Design the edge that anchors an awning's canopy to the tube that winds it. The tube is 80 mm in diameter and has a keyhole slot along it: an 8.6 mm bore centred 32.2 mm from the tube's axis, with a 4.4 mm mouth that opens radially. The cloth, 0.33 mm vinyl-coated polyester and 5,120 mm wide, comes onto the tube a quarter turn before the slot, and leaves it to hang free about 30 degrees before the slot. It will be welded to your part and pulls with up to 800 N in all. Further turns of cloth wind over the joint, so it must lie close to the tube. It stays outdoors, and must slide out sideways when the cloth is changed. Yearly need: 4,000.

Cloth that pulled straight on a bead's neck would peel its weld. This part therefore has a flap that follows the tube from the slot to where the cloth arrives, so that the pull runs along the weld.

The flap is 1 mm thick and curved to a 40.05 mm inner radius, which lays it on the 40 mm tube. It covers about 102 degrees, or 72 mm, and ends 8 mm beyond the quarter-turn point. A 1 mm neck joins it to a 7.5 mm bead. The bead has 1.1 mm of play in its bore and overlaps each lip of the mouth by 1.55 mm.

PVC welds to the vinyl and can be extruded in this curved shape, then cut to 5,120 mm. A 3.5 mm bore in the bead keeps its wall at 2 mm.

The model, in OpenSCAD:

```openscad
// Roller keder.

$fn = 96;

CANOPY_W = 5120;
BEAD_D = 7.5;
BEAD_WALL = 2;
FLAP_T = 1;
FLAP_FROM = 7;
ROLLER_D = 80;
HEM_AT = 32.2;

r = ROLLER_D / 2 + 0.05;
length = CANOPY_W;
web_w = r + FLAP_T / 2 - HEM_AT;

module flap() {
    intersection() {
        difference() {
            circle(r + FLAP_T, $fn = 360);
            circle(r, $fn = 360);
        }
        translate([FLAP_FROM + FLAP_T - ROLLER_D / 2, (ROLLER_D - FLAP_T) / 2])
            square(ROLLER_D, center = true);
    }
}

module bead() {
    translate([-HEM_AT, 0])
        circle(d = BEAD_D);
}

module web() {
    translate([-HEM_AT - web_w / 2, 0])
        square([web_w, FLAP_T], center = true);
}

module bore() {
    translate([-HEM_AT, 0])
        circle(BEAD_D / 2 - BEAD_WALL);
}

rotate([90, 0, 90])
    linear_extrude(length, center = true)
        difference() {
            union() {
                flap();
                web();
                bead();
            }
            bore();
        }
```
